- Datum: the rear joint face of a pump's crankcase, heights from the crank axis; outward is positive.
- The piece closes the opening through which fitters reach the connecting rods. It also carries the oil gauge and the drain.
- Opening: 150.6 × 129.6 mm, centred 5 mm above the axis, corners cut at 45°, 5.7 mm inside the centres of the screw holes, and rounded R7, milled 6.5 mm deep with a lead-in. The case's face round it is about 160 × 140 mm.
- Four M6 holes on 141 × 120 mm, centred 4.5 mm above the axis.
- Moving parts stay 15 mm inside the joint.
- Gauge: G 3/4, 10 mm of thread, centred 4.5 mm above the axis. Drain plug: G 1/4 with a 13.5 × 2 mm O-ring, set low.
- Inside, oil that stands up to the gauge and splashes, without pressure; hose water outside.
- Yearly need: 3,000.

The joint is long and not round, so I seal it on a lip instead of relying on a clamped gasket. The lip enters the milled opening by 6 mm with 0.1 mm of play and locates the cover. A groove round it leaves 1.6 mm to the opening's wall, which squeezes a 2 mm O-ring by 20%, and the screws only have to keep the cover on.

It is die-cast in A380, machined on the joint, lip and bosses, and painted. The middle rises as a dome 20.5 mm high with 20° sides, which is stiffer than a flat plate of the same wall and draws easily from the die.

In the dome a 37 mm boss, 9.4 mm deep, takes the gauge's thread. The drain's boss sits 47.5 mm below the axis, with a recess for its O-ring. Four ears, 8 mm high, carry the screw heads.

The model, in FreeCAD:

```python
"""Rear cover."""

from math import acos, atan2, cos, degrees, radians, sin, sqrt, tan
import FreeCAD as App
import Part
from FreeCAD import Vector

DRAFT, STOCK = 1.5, 0.6  # of the die castings
M6_CLEAR = 6.6
GLAND = 1.6
GLAND_W = 2.65
CASE = (80, 75, -65)  # half width, top, bottom
ROOM = (74.5, 69, -59)
CORNER = 10
CROWN = 3
BACK_CHAMFER = 6.5
MOUTH_CUT = 0.8
MOUTH_R = 7
BACK_T, BACK_MID, BACK_GRID, BACK_EAR, BACK_EAR_H = 7.5, 4.5, (141, 120), 14, 8
LIP_H, LIP_T, LIP_PLAY, LIP_LAND = 6, 4, 0.1, 1.5  # the lip pilots the rear cover and carries its O-ring
DOME, DOME_Z, DOME_H, DOME_TAPER, BACK_WALL = (124, 92), 15, 20.5, 20, 3.5
GAUGE_THREAD = 26.44
GAUGE_BOSS = 37
BOSS_DEEP = 10
DRAIN_THREAD, DRAIN_BOSS, DRAIN_H, DRAIN_Z, DRAIN_SEAT = 13.16, 23, 14, -47.5, 18.5  # G 1/4
BACK_SCREWS = [(s * BACK_GRID[0] / 2, BACK_MID + t * BACK_GRID[1] / 2) for s in (-1, 1) for t in (-1, 1)]
UP = Vector(0, 0, 1)


def slope(angle):
    return tan(radians(angle))


def start(edge):
    return edge.valueAt(edge.FirstParameter)


def end(edge):
    return edge.valueAt(edge.LastParameter)


def rounded(corners, radius, z):
    """A closed outline at z; each corner is the centre of its arc and the arc's two angles."""
    arcs = [Part.makeCircle(radius, Vector(x, y, z), UP, a, b) for x, y, a, b in corners]
    edges = []
    for arc, following in zip(arcs, arcs[1:] + arcs[:1]):
        edges += [arc, Part.makeLine(end(arc), start(following))]
    return Part.Wire(edges)


def round_top(solid, radius):
    """Rounds all edges of the top face."""
    top = max(v.Z for v in solid.Vertexes)
    return solid.makeFillet(radius, [e for e in solid.Edges if all(v.Z > top - 0.001 for v in e.Vertexes)])


def crowned(half, top, bottom, z, inset=0, corner=CORNER, crown=CROWN):
    """The case's section: crowned above and below, the sides drafted from the parting."""
    arcs, tilts = [], []
    # the lower half is drawn like the upper one, turned by 180°
    for sign, turn, reach in ((1, 0, top), (-1, 180, -bottom)):
        width = half - reach * slope(DRAFT)
        tilt = atan2(half - width, reach - crown)
        radius = (width**2 + crown**2) / (2 * crown)
        middle = reach - radius
        # the corner's arc touches both the side and the crown
        distance = half * cos(tilt) - corner - middle * sin(tilt)
        angle = tilt + acos(distance / (radius - corner))
        x = (radius - corner) * cos(angle)
        y = middle + (radius - corner) * sin(angle)
        a, b = degrees(tilt), degrees(angle)
        for cx, cy, r, first, last in (
            (x, y, corner, a, b),
            (0, middle, radius, b, 180 - b),
            (-x, y, corner, 180 - b, 180 - a),
        ):
            centre = Vector(sign * cx, sign * cy, z)
            arcs.append(Part.makeCircle(r - inset, centre, UP, first + turn, last + turn))
        tilts.append(tilt)

    # the sides' corners at the parting
    mean = (tilts[0] - tilts[1]) / 2
    shift = inset / cos((tilts[0] + tilts[1]) / 2)
    right = Vector(half - shift * cos(mean), -shift * sin(mean), z)
    left = Vector(-right.x, right.y, z)
    return Part.Wire(
        [Part.makeLine(right, start(arcs[0]))]
        + arcs[:3]
        + [Part.makeLine(end(arcs[2]), left), Part.makeLine(left, start(arcs[3]))]
        + arcs[3:]
        + [Part.makeLine(end(arcs[5]), right)]
    )


def back_mouth(z, grow=0):
    """The case's rear opening as milled, or a line that lies so far outside it."""
    half, top, bottom = ROOM
    inside = MOUTH_R - MOUTH_CUT
    x, high, low = half - inside, top - inside, bottom + inside
    # A square turned by 45° cuts off the opening's corners, where the cover's screws go.
    reach = sum(BACK_GRID) / 2 - sqrt(2) * (BACK_CHAMFER + inside)
    x_high = reach - (high - BACK_MID)
    x_low = reach - (BACK_MID - low)
    corners = [
        (x, BACK_MID + reach - x, 0, 45),
        (x_high, high, 45, 90),
        (-x_high, high, 90, 135),
        (-x, BACK_MID + reach - x, 135, 180),
        (-x, BACK_MID - reach + x, 180, 225),
        (-x_low, low, 225, 270),
        (x_low, low, 270, 315),
        (x, BACK_MID - reach + x, 315, 360),
    ]
    return rounded(corners, MOUTH_R + grow, z)


def dome(width, height, corner, z, edge):
    """A tapered dome that stands on z, its top edge rounded."""
    x, y = width / 2 - corner, height / 2 - corner
    corners = [
        (x, DOME_Z + y, 0, 90),
        (-x, DOME_Z + y, 90, 180),
        (-x, DOME_Z - y, 180, 270),
        (x, DOME_Z - y, 270, 360),
    ]
    foot = rounded(corners, corner, z)
    top = rounded(corners, corner - DOME_H * slope(DOME_TAPER), z + DOME_H)
    return round_top(Part.makeLoft([foot, top], True, True), edge)


# the plate and its ears; z = 0 is the joint face
ear_h = BACK_EAR_H + STOCK
ears = [
    Part.makeCone(BACK_EAR / 2, BACK_EAR / 2 - ear_h * slope(2 * DRAFT), ear_h, Vector(x, y, -STOCK))
    for x, y in BACK_SCREWS
]
plate = Part.makeLoft(
    [crowned(*CASE, -STOCK), crowned(*CASE, BACK_T, (BACK_T + STOCK) * slope(2 * DRAFT))], True, True
)
cover = round_top(plate, 1.5).multiFuse(ears)
cover = cover.common(Part.makeBox(200, 200, BACK_T + DOME_H, Vector(-100, -100, 0))).removeSplitter()

# the lip and the dome, hollow
lip = Part.Face(back_mouth(-LIP_H, -LIP_PLAY)).extrude(Vector(0, 0, LIP_H))
hollow_h = LIP_H + BACK_T - BACK_WALL
hollow = Part.makeLoft(
    [back_mouth(-LIP_H, -LIP_T), back_mouth(BACK_T - BACK_WALL, -LIP_T - hollow_h * slope(3 * DRAFT))],
    True,
    True,
).fuse(dome(DOME[0] - 1.5 * BACK_WALL, DOME[1] - 1.5 * BACK_WALL, 19, BACK_T - BACK_WALL, 5))
cover = cover.fuse(lip).fuse(dome(*DOME, 22, BACK_T, 8)).cut(hollow).removeSplitter()

# the bosses of the gauge and the drain
gauge_boss = Part.makeCone(
    GAUGE_BOSS / 2 - BOSS_DEEP * slope(3),
    GAUGE_BOSS / 2 - STOCK * slope(3),
    BOSS_DEEP - STOCK,
    Vector(0, BACK_MID, BACK_T + DOME_H + STOCK - BOSS_DEEP),
)
drain_boss = Part.makeCone(
    DRAIN_BOSS / 2 + (DRAIN_H + STOCK - BACK_T) * slope(3),
    DRAIN_BOSS / 2 + STOCK * slope(3),
    DRAIN_H - BACK_T,
    Vector(0, DRAIN_Z, BACK_T),
)
cover = cover.fuse(gauge_boss).fuse(drain_boss).removeSplitter()

# the O-ring's gland
gland_z = -LIP_LAND - GLAND_W
gland = (
    Part.Face(back_mouth(gland_z))
    .extrude(Vector(0, 0, GLAND_W))
    .cut(Part.Face(back_mouth(gland_z, -GLAND)).extrude(Vector(0, 0, GLAND_W)))
)

# the holes
screws = [Part.makeCylinder(M6_CLEAR / 2, 4 * BACK_EAR_H, Vector(x, y, -2 * BACK_EAR_H)) for x, y in BACK_SCREWS]
gauge = Part.makeCylinder(GAUGE_THREAD / 2, DOME_H, Vector(0, BACK_MID, BACK_T))
drain_seat = Part.makeCylinder(DRAIN_SEAT / 2, GLAND, Vector(0, DRAIN_Z, DRAIN_H - GLAND))
drain = Part.makeCylinder(DRAIN_THREAD / 2, DRAIN_H - 2, Vector(0, DRAIN_Z, 2))

for tool in [gland, *screws, gauge, drain_seat, drain]:
    cover = cover.cut(tool)

result = cover.removeSplitter()
Part.show(result)
```
